This part ties a crane's counterweight cage to its guide carriage, and carries the governor that brakes it. Datum: the middle of the carriage's mounting face; y to the side, z up, in mm.

- Carriage: four M8 threads at y ±28.5, z ±22.5.
- Cage: steel roof with a front flange from z −144 to −100, and two upright cheeks, outer faces at y ±44, rising to z 53.
- Governor, on the cage side: axis at y 82.5, z −26; spigot 64 in diameter and 4 deep; four M5 screws on a 58 square through its 6 mm flange. Its pinion meshes with a fixed rack.
- Sensor, M12 × 1, facing the rack: y 44, z −276.
- The rack's back runs 3 in front of the datum face, at y 37 to 54. Its M5 screws sit in 6.6 mm holes, so it can be shifted 0.8 either way in y.

The cage weighs up to 48 kg. The governor can hold 1,000 N at the rack. Forty a year.

Governor, sensor and carriage all have to keep their places relative to one rack. Cutting every hole in one flat plate fixes the holes' places in the laser program. The mesh is still to be set at assembly: the carriage's screws have 0.5 mm of play either way and the spigot 0.2, and 0.7 mm too close would jam the teeth, which have 0.375 mm of tip clearance. The rack's own 0.8 mm of shift takes that up.

The plate is 6.35 mm S235. That gives the governor's M5 screws more than a diameter of thread and the sensor six turns. It also leaves the 4 mm spigot short of the front face, clear of the rack, which has only 3 mm there.

The main field is 90 mm wide, just past the cheeks, so both can be welded to its back. Its foot laps 38 mm of the roof's flange for another weld. An ear reaches out round the governor, to 11 mm beyond the centres of its screws. A tab 24 mm wide hangs down to the sensor, wide enough for its nut. Carriage holes are 9 mm; threads are cut after welding.

The part in CadQuery (millimetres):

```python
"""Carriage plate. About the carriage's middle, y up, with an ear for the governor and a tab for the return sensor.

x here is the brief's y, and y its z. The back, toward the cage, lies on z = 0; the front, at z = 6.35, is the brief's datum face.
"""

import cadquery as cq

SIDES = (-1, 1)
THICK = 6.35
CLEAR = {3: 3.4, 4: 4.5, 5: 5.5, 6: 6.6, 8: 9, 10: 11, 12: 13.5}
ARM_ZS = (948, 1368, 1848)
CARRIAGE_Z = 1186
CARRIAGE_HOLES = (57, 45)
RACK = 17
RACK_MODULE = 1.5
RACK_PINION_TEETH = 40
RACK_Y0 = 37
RACK_END = 18
RACK_PINION_R = RACK_MODULE * RACK_PINION_TEETH / 2
GOVERNOR_Y, GOVERNOR_Z = RACK_Y0 + RACK - RACK_MODULE + RACK_PINION_R, 1160
GOVERNOR_D = 64
GOVERNOR_FLANGE = (70, 6)
GOVERNOR_SCREWS = (58, 58)
CAGE_TOP = 1086
CAGE_RIM = 44
CAGE_CHEEK_Y = 41
CARRIAGE_PLATE_TOP = 1245
SENSOR_THREAD = (12, 1)
SENSOR_TAB_W = 24
SENSOR_TRIP = 20
SENSOR_Y, SENSOR_Z = RACK_Y0 + 7, ARM_ZS[0] - RACK_END - SENSOR_TRIP


def grid(size):
    """The corners of a rectangle about the origin."""
    return [(i * size[0] / 2, j * size[1] / 2) for i in SIDES for j in SIDES]


half, foot, top = CAGE_CHEEK_Y + 4, CAGE_TOP - CAGE_RIM + 6 - CARRIAGE_Z, CARRIAGE_PLATE_TOP - CARRIAGE_Z
y, z, ear = GOVERNOR_Y, GOVERNOR_Z - CARRIAGE_Z, GOVERNOR_FLANGE[0] / 2 + 5
near, far, tip = SENSOR_Y - SENSOR_TAB_W / 2, SENSOR_Y + SENSOR_TAB_W / 2, SENSOR_Z - SENSOR_TAB_W / 2 - CARRIAGE_Z

plate = (
    cq.Workplane("XY")
    .polyline([
        (-half, foot), (near, foot), (near, tip), (far, tip), (far, z - ear),
        (y + ear, z - ear), (y + ear, z + ear), (half, z + ear), (half, top), (-half, top),
    ])
    .close()
    .extrude(THICK)
)

# the tab's tip, the corner where it meets the foot, then the ear and the top
plate = plate.edges("|Z and <Y").fillet(8)
plate = plate.edges(cq.selectors.NearestToPointSelector((near, foot, THICK / 2))).fillet(6)
plate = plate.edges("|Z and (>X or >Y)").fillet(6)

# Holes right through, along z
plate = (
    plate.faces(">Z").workplane(origin=(0, 0, 0))
    .pushPoints(grid(CARRIAGE_HOLES)).hole(CLEAR[8])
    .pushPoints([(y, z)]).hole(GOVERNOR_D + 0.4)
    .pushPoints([(y + a, z + b) for a, b in grid(GOVERNOR_SCREWS)]).hole(5)
    .pushPoints([(SENSOR_Y, SENSOR_Z - CARRIAGE_Z)]).hole(SENSOR_THREAD[0])
)

result = plate
```
